- One of four rods that hold an air cylinder together. Datum: rear face of the front head.
- Front: a #10-32 thread in the aluminium head, tapped 11.5 mm deep.
- Behind the head it passes a 12.7 mm block, runs beside a 186 mm tube, and passes a second 12.7 mm block. The blocks' holes are 6.6 mm.
- Then comes a cap with a 5.1 mm hole. A #10-32 nut bears 2.7 mm inside the cap and has 6.5 mm of thread.
- The tube's outside is 4.3 mm from the rod's axis.
- Tightened to 1.5 N m; shock loads of up to 1.95 kN per rod.
- Oil mist. 4,000 a year.

Each rod carries pure tension, so it is bright C45 bar, 6.35 mm thick, with a stud turned on each end and blackened against the oil mist.

The front stud is 10 mm long, and its shoulder seats on the head, so all four rods stand at the same depth. The rear stud is 11.7 mm long. Its shoulder stops 3 mm inside the rear block and never reaches the cap, so the nut always clamps the stack. The full length of 230.1 mm fills about 6 mm of the nut's thread.

Each thread ends in a relief 3.8 mm in diameter, the weakest section at 11.3 mm². Tightening gives about 1.5 / (0.2 × 0.00483) = 1,550 N, or 137 MPa. The shock load alone gives 172 MPa. The 6.35 mm shank passes its 6.6 mm holes freely and clears the tube by 1.2 mm.

The model, in CadQuery:

```python
"""Tie rod, drawn from its rear tip at z = 0 toward the front; the head's rear face, the brief's datum, lies at z = 220.1."""

import cadquery as cq

INCH = 25.4
NO10_D, NO10_PITCH = 4.83, INCH / 32  # #10-32
NOTCH_L = 1.875 * INCH
TUBE_L = 186
HEAD_L, BLOCK_L, CAP_L = 7 / 8 * INCH, 1 / 2 * INCH, 1 / 2 * INCH
TIE_D = 1 / 4 * INCH
TIE_END_L = 10
NUT_L = 9.7
NUT_SOCKET = 3.2
NUT_SEAT_DEPTH = 10
RELIEF_W = 2
HEAD_Z = NOTCH_L - HEAD_L
TUBE_Z = HEAD_Z - BLOCK_L - TUBE_L
CAP_Z = TUBE_Z - BLOCK_L - CAP_L
TIE_Z = CAP_Z + NUT_SEAT_DEPTH - NUT_L + NUT_SOCKET + 0.5
TIE_L = HEAD_Z + TIE_END_L - TIE_Z
TIE_REAR_L = CAP_Z + CAP_L + 3 - TIE_Z


def relief_d(d, pitch):
    return round(d - 1.35 * pitch, 1)


def threaded_end(d, pitch, length, shank_d):
    """Half section of a stud from its tip at z = 0, over the relief, to the chamfered shoulder."""
    root, crest = relief_d(d, pitch) / 2, d / 2
    return [(root, 0), (crest, crest - root), (crest, length - RELIEF_W), (root, length - RELIEF_W), (root, length),
            (shank_d / 2 - 0.2, length), (shank_d / 2, length + 0.2)]


def from_far_end(points, length):
    return [(r, length - z) for r, z in reversed(points)]


TIE_REAR_STUD = threaded_end(NO10_D, NO10_PITCH, TIE_REAR_L, TIE_D)
TIE_FRONT_STUD = threaded_end(NO10_D, NO10_PITCH, TIE_END_L, TIE_D)

result = (
    cq.Workplane("XZ")
    .polyline([(0, 0)] + TIE_REAR_STUD + from_far_end(TIE_FRONT_STUD, TIE_L) + [(0, TIE_L)])
    .close()
    .revolve(360, (0, 0, 0), (0, 1, 0))
)
```
